This part carries a motorised camera head above its tripod and sets the head's height.

At the top it enters a socket of 35.4 mm bore, 58 mm deep. An M8 safety screw comes in from the front, 38 mm below the mast's top end. Lower down it slides through a clamping collar with a 35.4 mm bore, 38 mm long, and into a tube of 36 mm bore. An M8 pin crosses the collar from side to side, 8 mm below its upper face. The mast's top must stand 200, 300 or 400 mm above that pin.

The head weighs up to 38 kg and can put 50 N m of bending and 40 N m of twist into the mast. Outdoor use; 200 a year.

A standard Ø35 × 2.5 mm steel tube fits both bores with 0.4 mm of play, so it needs only sawing, cross-drilling and powder coating.

Three pairs of 8.5 mm holes lie 200, 300 and 400 mm from the top, in line with the collar's pin. A fourth pair, 38 mm from the top and turned by 90°, takes the socket's screw. The tube is 450 mm long: at the highest setting 50 mm remains below the pin, so it still fills the whole of the collar's bore.

The weakest section is at a pin hole. With the holes on the outermost fibres, about 1,300 mm³ of section modulus remains, and 50 N m gives 38 MPa. S235 yields at 235 MPa.

The part in CadQuery (millimetres):

```python
"""Mast. It stands on z = 0, so its top end is at z = 450; the collar's pin runs along x, the socket's screw along y."""

import cadquery as cq

MAST_D, MAST_WALL, MAST_L = 35, 2.5, 450
SOCKET_PIN_DROP = 38
PIN_HOLE_D = 8.5
MAST_PIN_DROP, MAST_PIN_STEP = 200, 100

mast = cq.Workplane("XY").circle(MAST_D / 2).circle(MAST_D / 2 - MAST_WALL).extrude(MAST_L)

socket_hole = (
    cq.Workplane("XZ")
    .pushPoints([(0, MAST_L - SOCKET_PIN_DROP)])
    .circle(PIN_HOLE_D / 2)
    .extrude(MAST_D, both=True)
)
collar_holes = (
    cq.Workplane("YZ")
    .pushPoints([(0, MAST_L - MAST_PIN_DROP - k * MAST_PIN_STEP) for k in range(3)])
    .circle(PIN_HOLE_D / 2)
    .extrude(MAST_D, both=True)
)

result = mast.cut(socket_hole).cut(collar_holes)
```
